In a hand-cranked pipe cutting carriage, a worm drives this wheel, which turns a chain sprocket. The worm is hardened steel, single start, right-hand, of module 2 and 24 mm pitch diameter. Its axis crosses at right angles, 54 mm from the wheel's axis. The wheel sits on the sprocket's 39.95 mm spigot against a 64 mm flange; from that flange the worm's axis lies 6.5 mm out, and a fixed wall stands at 21.5 mm. The flange has three M5 threads on a 52 mm circle, 9 mm deep. The wheel passes 14 N m at up to 2.5 rpm, open to grit and greased by hand. Crews must be able to replace it. We need 1,000 a year.

A centre distance of 54 mm less the worm's 12 mm radius leaves a 42 mm pitch radius, so the wheel has 42 teeth. Phosphor bronze slides well on hardened steel and wears first, which suits a part that comes off its sprocket with three screws.

The wheel is 13 mm wide, centred on the worm. A plain cylindrical wheel would touch the worm only at a point, so the blank has a hollow 0.5 mm deep, and the hob, of the worm's size, follows it. The two then bear along about 7 mm. The tooth force is 14 / 0.042 = 333 N; on one tooth over that length it bends the root with 333 / (7 x 2 x 0.39) = 61 MPa.

A 40 mm bore centres the wheel on the spigot. The 5.5 mm screw holes leave 3.2 mm of metal to the bore, and the screw heads stay clear of the wall. They end 13 + 5 = 18 mm from the flange, 3.5 mm short of it. The wheel itself has only 21.5 - 13 = 8.5 mm to slide, too little to leave the spigot, so a crew must take the sprocket out of the machine before changing the wheel.

The model, in FreeCAD:

```python
"""Worm wheel. Throated, so that it bears on the worm along a line.

The face at z = GEAR_W, with the bore's chamfer, lies on the sprocket's flange; z = 0 is the face toward the wall.
"""

import math
import FreeCAD as App
import Part
from FreeCAD import Vector

CLEAR = {3: 3.4, 5: 5.5, 6: 6.6, 8: 9, 10: 11, 16: 17}
EDGE = 0.5  # lead-in chamfer
WORM_MODULE = 2
WORM_PITCH_D = 24
WORM_TEETH = 42
WORM_BACKLASH = 0.2
WORM_HELIX = math.degrees(math.atan(WORM_MODULE / WORM_PITCH_D))  # under 5 degrees: it locks itself; the mesh runs open, in grease
SPROCKET_SPIGOT_D = 40
GEAR_W = 13
GEAR_PCD = 52
GEAR_SCREW = 5
THROAT_DEPTH = 0.5  # of the hollow in the wheel's teeth; the worm bears on 7 mm of it, with 300 MPa at 14 N m


def polar(r, angle, z=0.0):
    return Vector(r * math.cos(math.radians(angle)), r * math.sin(math.radians(angle)), z)


def spline(points):
    curve = Part.BSplineCurve()
    curve.interpolate(points)
    return curve


def gear_outline(module, teeth, shift, backlash):
    """Involute teeth of 20 degrees, with a tooth on +X."""
    angle = math.radians(20)
    r = module * teeth / 2
    base, tip, root = r * math.cos(angle), r + module * (1 + shift), r - module * (1.25 - shift)
    half = (module * (math.pi / 2 + 2 * shift * math.tan(angle)) - backlash) / (2 * r) + math.tan(angle) - angle
    start = max(base, root + 0.2 * module)
    radii = [start + (tip - start) * k / 4 for k in range(5)]
    flank = []
    for q in radii:
        a = math.acos(base / q)
        flank.append((q, math.degrees(half - math.tan(a) + a)))
    foot = flank[0][1] + math.degrees(0.16 * module / root)
    curves = []
    for k in range(teeth):
        mid, step = k * 360 / teeth, 360 / teeth
        curves += [
            Part.LineSegment(polar(root, mid - foot), polar(start, mid - flank[0][1])),
            spline([polar(q, mid - a) for q, a in flank]),
            Part.Arc(polar(tip, mid - flank[-1][1]), polar(tip, mid), polar(tip, mid + flank[-1][1])),
            spline([polar(q, mid + a) for q, a in flank[::-1]]),
            Part.LineSegment(polar(start, mid + flank[0][1]), polar(root, mid + foot)),
            Part.Arc(polar(root, mid + foot), polar(root, mid + step / 2), polar(root, mid + step - foot)),
        ]
    return Part.Wire([c.toShape() for c in curves])


THROAT_R = WORM_PITCH_D / 2
THROAT_W = 2 * math.sqrt(THROAT_R**2 - (THROAT_R - THROAT_DEPTH) ** 2)


def throat(offset):
    """How far the teeth stand out, that far from the middle of the wheel's face: they follow the worm round."""
    return min(THROAT_DEPTH, THROAT_R - math.sqrt(THROAT_R**2 - offset**2))


# the flanks that a hob of the worm's size sinks in the throat are drawn as shifted involutes
twist = math.degrees(math.tan(math.radians(WORM_HELIX)) / (WORM_MODULE * WORM_TEETH / 2))  # a mm of the face


def section(z):
    wire = gear_outline(WORM_MODULE, WORM_TEETH, throat(z) / WORM_MODULE, WORM_BACKLASH)
    wire.Placement = App.Placement(Vector(0, 0, GEAR_W / 2 + z), App.Rotation(Vector(0, 0, 1), twist * z))
    return wire


sections = [section(z) for z in (-GEAR_W / 2, -THROAT_W / 2, 0, THROAT_W / 2, GEAR_W / 2)]
bands = [Part.makeLoft(band, True, False) for band in (sections[:2], sections[1:4], sections[3:])]
wheel = bands[0].fuse(bands[1]).fuse(bands[2])

bore_r = SPROCKET_SPIGOT_D / 2
wheel = wheel.cut(Part.makeCylinder(bore_r, GEAR_W + 2, Vector(0, 0, -1)))
wheel = wheel.cut(Part.makeCone(bore_r, bore_r + EDGE, EDGE, Vector(0, 0, GEAR_W - EDGE)))
for k in range(3):
    wheel = wheel.cut(Part.makeCylinder(CLEAR[GEAR_SCREW] / 2, GEAR_W + 2, polar(GEAR_PCD / 2, k * 120, -1)))

result = wheel
Part.show(result)
```
